This seal wipes a profile rail ahead of a linear carriage. It is changed on site when worn. Sizes in mm from the rail's middle (y) and the carriage's underside (z).

- Rail half-section: (10, -1.5), (6.6, 1.9), (6.6, 5.4), (7.7, 5.4), (10, 7.7), (10, 8.3), (6.8, 11.5). Ball tracks of about 2 radius are centred on (9.5, 5) and (9.5, 11).
- Carrier: a 0.5 steel arch, 41.0 wide, z 0.7 to 22.6, with an opening 26 wide up to z 9.5, which slants in to 17 wide at z 14. It lies bare against an end cap 42.4 × 23.3. Two pips on the cap, 2 wide and 0.45 high, enter holes of 2.1 in the arch at (±15.5, 8) and line the lip up with the rail; these holes must stay free of rubber.
- On the carrier: M2.5 heads, 4.5 wide, at (±11.2, 19.2), and an M6 nipple at (0, 18.7); both need bare metal.
- Side seals butt on the inner face: blades 0.65 to 0.9 thick, underside at z 0, y 8.15 to 12. The wiping line must carry on from them.
- Speed 2.5 m/s, greased, -10 to +80 °C; low drag.
- 200,000 a year.

Nitrile rubber stands the grease and, moulded over the steel arch, needs no separate frame. It covers the arch by 0.8 and wraps its edge, making 1.3 in all.

The lip stands 1.9 proud. Its opening narrows outward, from 1.2 clear of the rail at the back to 0.25 of press at the outer edge, so the edge meets the dirt first. The lip thins from about 1.6 to 0.95, which lets it bend at low drag and still fill in the mould. It follows the ball tracks, where dirt would do most harm.

At the feet, webs with the side seals' section carry their line on to the wiping edge.

Openings of 5.2 let the screw heads bear on metal, not rubber. A slot 8.4 wide, open at the top, leaves room for the nipple.

The model, in FreeCAD:

```python
"""End seal. Rubber over the plate, which stays bare under the screws' heads and the nipple."""

import math
import FreeCAD as App
import Part
from FreeCAD import Vector

RAIL_FOOT, RAIL_Y, WAIST_Y, HEAD_Z = -6, 10, 6.6, 8
RAIL_BASE = [(RAIL_Y, RAIL_FOOT), (RAIL_Y, -1.5), (WAIST_Y, 1.9)]
RAIL_HEAD = [(RAIL_Y, 7.7), (RAIL_Y, 8.3), (6.8, 11.5)]
RAIL = RAIL_BASE + [(WAIST_Y, 5.4), (7.7, 5.4)] + RAIL_HEAD  # relieved under its head
PLAIN_RAIL = RAIL_BASE + [(WAIST_Y, 4.3)] + RAIL_HEAD  # without that relief, as the root of the seal's lip follows it
PLAY = 0.1
BALL = 4
ROW_Y = 9.5
ROW_RISE = 3
SCREW_Y = 11.2
SCREW_Z = 19.2
CAP_WIDTH = 42.4
CAP_HEIGHT = 23.3
CAP_CORNER = 2.2
PORT_Z = 18.7
CAP_OUTLINE = [(CAP_WIDTH / 2 - CAP_CORNER, 0), (CAP_WIDTH / 2, CAP_CORNER),
               (CAP_WIDTH / 2, CAP_HEIGHT - CAP_CORNER), (CAP_WIDTH / 2 - CAP_CORNER, CAP_HEIGHT)]
WEB_Z = 0.9
BLADE_TIP_Y, BLADE_TIP, BLADE_ROOT_Y, BLADE_ROOT, BLADE_HEEL_Y = 8.15, 0.65, 10.2, 0.75, 12  # the rail lifts the tip by 0.35
BLADE = [(BLADE_TIP_Y, 0), (BLADE_HEEL_Y, 0), (BLADE_HEEL_Y, WEB_Z), (BLADE_ROOT_Y + WEB_Z - BLADE_ROOT, WEB_Z),
         (BLADE_ROOT_Y, BLADE_ROOT), (BLADE_TIP_Y, BLADE_TIP)]
PLATE_THICK, SKIN, RIM = 0.5, 0.8, 0.7
LIP_PROUD, LIP_ROOT, LIP_FADE = 1.9, 2.2, 0.35
LIP_LAND = 0.7  # the flat behind the wiping edge is wide enough to fill
SEAT_WIDTH = 8.4
HEAD_SEAT = 5.2
LIP_BACK, LIP_PRESS = 1.2, 0.25  # the rail presses the lip back by a quarter of its edge
PLATE_ARCH, PLATE_CORNER, PLATE_R = [(8.5, 14), (13, 9.5), (13, RIM)], 1.8, 1
SEAL_THICK, PLATE_Y, PLATE_Z = PLATE_THICK + SKIN, CAP_WIDTH / 2 - RIM, CAP_HEIGHT - RIM
PLATE_OUTLINE = PLATE_ARCH + [(PLATE_Y - PLATE_CORNER, RIM), (PLATE_Y, RIM + PLATE_CORNER),
                              (PLATE_Y, PLATE_Z - PLATE_CORNER), (PLATE_Y - PLATE_CORNER, PLATE_Z)]
DIAGONAL = math.sqrt(0.5)
X_AXIS = Vector(1, 0, 0)


def mirrored(half):
    return half + [(-y, z) for y, z in reversed(half)]


def pair(y, z):
    return [(y, z), (-y, z)]


def rows(shift):
    """The four rows; shift moves each along its line of contact, away from the rail."""
    return [p for up in (-1, 1) for p in pair(ROW_Y + shift * DIAGONAL, HEAD_Z + up * (ROW_RISE + shift * DIAGONAL))]


def polygon_face(points, x=0):
    """The face with these (y, z) corners, square to the X axis."""
    return Part.Face(Part.makePolygon([Vector(x, y, z) for y, z in points + points[:1]]))


def rail_section(x, gap, fade=0, outline=RAIL):
    """The outline at x of the rail grown by gap, its four ball tracks shallower by fade."""
    section = polygon_face(mirrored(outline), x).makeOffset2D(gap, 2)
    balls = [Part.Face(Part.Wire(Part.makeCircle(BALL / 2, Vector(x, y, z), X_AXIS)))
             for y, z in rows(gap + fade)]
    return section.cut(balls).Faces[0].OuterWire


def plate_body():
    plate = polygon_face(mirrored(PLATE_OUTLINE)).extrude(X_AXIS * PLATE_THICK)
    corners = [e for e in plate.Edges if e.BoundBox.XLength > PLATE_THICK / 2]
    return plate.makeFillet(PLATE_R, corners)


def seal_mouth():
    """The room for the rail inside the lip, which narrows toward the wiping edge. Webs at its feet carry the side seals' blades on to that edge."""
    back = rail_section(0, LIP_BACK, LIP_FADE, PLAIN_RAIL)
    edge = rail_section(SEAL_THICK + LIP_PROUD, -LIP_PRESS)
    mouth = Part.makeLoft([back, edge], True, True)
    web = polygon_face([(y + PLAY, z) for y, z in BLADE]).extrude(X_AXIS * (SEAL_THICK + LIP_PROUD))
    return mouth.cut([web, web.mirror(Vector(0, 0, 0), Vector(0, 1, 0))])


def port_seat():
    """The room round the nipple, open at the top."""
    r, top = SEAT_WIDTH / 2, PORT_Z + SEAT_WIDTH
    arc = Part.Arc(Vector(0, -r, PORT_Z), Vector(0, 0, PORT_Z - r), Vector(0, r, PORT_Z)).toShape()
    sides = Part.makePolygon([Vector(0, r, PORT_Z), Vector(0, r, top), Vector(0, -r, top), Vector(0, -r, PORT_Z)])
    return Part.Face(Part.Wire([arc] + sides.Edges)).extrude(X_AXIS * SEAL_THICK)


root = rail_section(SEAL_THICK, LIP_ROOT, LIP_FADE, PLAIN_RAIL)
tip = rail_section(SEAL_THICK + LIP_PROUD, LIP_LAND, 0, PLAIN_RAIL)
lip = Part.makeLoft([root, tip], True, True)
below = Part.makeBox(CAP_WIDTH, CAP_WIDTH, CAP_WIDTH, Vector(-CAP_WIDTH / 2, -CAP_WIDTH / 2, -CAP_WIDTH))

seal = polygon_face(mirrored(CAP_OUTLINE)).extrude(X_AXIS * SEAL_THICK)
seal = seal.fuse(lip).removeSplitter()
seal = seal.cut(seal_mouth())
seal = seal.cut(below).removeSplitter()
seal = seal.cut(plate_body())
for y, z in pair(SCREW_Y, SCREW_Z):
    seal = seal.cut(Part.makeCylinder(HEAD_SEAT / 2, SEAL_THICK, Vector(0, y, z), X_AXIS))
seal = seal.cut(port_seat())

result = seal.removeSplitter()
Part.show(result)
```
